This rod carries a piston at one end and swings two gripper fingers at the other. Datum: the shoulder that bears on a 1 mm plate, positive toward the fingers. Behind the plate the piston has an 8 mm socket, 4 deep, sealed by a 6 x 1 O-ring and held by an M4 x 12 screw with 9 mm of its length in the rod. The cover that guides the rod has a finished bore near 11.955 mm and, at rest, ends at +20.6. A hardened 4 x 12 dowel (m6) crosses at +28 and carries two rollers, 5.96 mm across and 3 long, side by side. Finger arms reach them from both sides, tilting up to 15°, and dip 7.0 mm below the dowel's centre. Stroke 5.7 mm. Loads: 220 N push, 141 N pull. A rubber seal runs on the rod. Quantity: 20,000 a year.

303 stainless turns cleanly and resists rust. The 11.92 mm diameter is ground last, after slotting and deburring, so that nothing scratches the seal.

The head has a 6.2 mm slot for the two 3 mm rollers, with cheeks 2.86 mm thick. Its floor is 7.4 mm below the dowel, which clears the arms by 0.4 mm and sits level with the end of the guide at rest, so the slot never enters it. The pull of 141 N gives under 10 MPa beside the dowel holes.

One cheek is reamed to 4.02 mm and the other to 3.98. The dowel slides through the first and grips only in the second, which the press can support, so the cheeks are not squeezed together.

At the piston end a 7.96 x 4.7 mm spigot centres the piston and carries the O-ring. It is tapped M4 with 10.5 mm of full thread.

The part in CadQuery (millimetres):

```python
"""Piston rod."""

from math import radians, tan
import cadquery as cq

M4 = (4, 0.7)
drill_point = 118
tap_lead, drill_past = 2.5, 1.5  # pitches by which the tap goes past the full thread, and the drill past the tap
lead_angle = 30  # lead-in where a seal is pushed into a bore or onto the rod
edge_break = 0.3
pivot_sink = 5
guide_d = 12
rod_d = guide_d - 0.08  # the guide closes by 0.025 with its coat and 0.02 when the cover is pressed in
rod_slot_width, head_height = 6.2, 5.2
rod_pin_z, rod_slot_floor = 28, 7.4  # the slot stays out of the guide
rod_slip_hole, rod_press_hole = 4.02, 3.98  # the m6 pin slides through the -Y cheek and is tight in the +Y one only
socket_d = 8
spigot_d, spigot_length, spigot_land, rod_lead, rod_thread_depth = socket_d - 0.04, 4.7, 1, 0.4, 10.5
spigot_ring = (6, 1)
gland_share = 0.8
small_groove = 1.5


def tap_drill(thread):
    return thread[0] - thread[1]


def tap_reach(thread, depth):
    """How deep the tip of the tap goes for this depth of full thread."""
    return depth + tap_lead * thread[1]


def drill_reach(thread, depth):
    return tap_reach(thread, depth) + drill_past * thread[1]


def point_length(d):
    return d / 2 / tan(radians(drill_point / 2))


def lead_length(rise):
    return rise / tan(radians(lead_angle))


def groove_d(bore, ring):
    """The floor of the groove for an O-ring that seals in this bore."""
    return bore - 2 * gland_share * ring[1]


def turned(outline):
    """A solid of revolution about Z from (diameter, z) corners."""
    return (
        cq.Workplane("XZ")
        .polyline([(d / 2, z) for d, z in outline])
        .close()
        .revolve(360, (0, 0, 0), (0, 1, 0))
    )


def hole(*steps, sink=0):
    """A drilled hole down from z = 0: (diameter, depth) steps, the drill's point, a 90 degree countersink."""
    first, (last, depth) = steps[0][0], steps[-1]
    outline = [(0, 0), (sink, 0), (first, (first - sink) / 2)] if sink else [(0, 0), (first, 0)]
    for (d, z), (below, _) in zip(steps, steps[1:]):
        outline += [(d, -z), (below, -z)]
    return turned(outline + [(last, -depth), (0, -depth - point_length(last))])


def tapped(thread, depth, sink):
    return hole((thread[0], tap_reach(thread, depth)), (tap_drill(thread), drill_reach(thread, depth)), sink=sink)


def cross_slot(width, depth, top):
    """The section, on the YZ plane, of a slot with a lead-in on both edges."""
    side = [(width / 2, top - depth), (width / 2, top - edge_break), (width / 2 + edge_break, top)]
    return cq.Workplane("YZ").polyline(side + [(-y, z) for y, z in reversed(side)]).close()


top, groove = rod_pin_z + head_height, spigot_land - spigot_length
blank = turned([
    (0, -spigot_length), (spigot_d - 2 * edge_break, -spigot_length), (spigot_d, edge_break - spigot_length),
    (spigot_d, groove), (groove_d(socket_d, spigot_ring), groove), (groove_d(socket_d, spigot_ring), groove + small_groove),
    (spigot_d, groove + small_groove), (spigot_d, 0),
    (rod_d - 2 * rod_lead, 0), (rod_d, lead_length(rod_lead)), (rod_d, top - edge_break), (rod_d - 2 * edge_break, top), (0, top),
])
thread = (
    tapped(M4, rod_thread_depth, M4[0] + edge_break)
    .rotate((0, 0, 0), (1, 0, 0), 180)
    .translate((0, 0, -spigot_length))
)
slot = cross_slot(rod_slot_width, head_height + rod_slot_floor, top).extrude(guide_d, both=True)
rod = blank.cut(thread).cut(slot)
for j, d in ((-1, rod_slip_hole), (1, rod_press_hole)):
    pin_hole = cq.Workplane("XZ", origin=(0, 0, rod_pin_z)).circle(d / 2).extrude(-j * guide_d)
    pivot = cq.Solid.makeCone(
        pivot_sink / 2, 0, pivot_sink / 2,
        pnt=cq.Vector(0, j * guide_d / 2, rod_pin_z), dir=cq.Vector(0, -j, 0),
    )
    rod = rod.cut(pin_hole).cut(cq.Workplane(obj=pivot))

result = rod
```
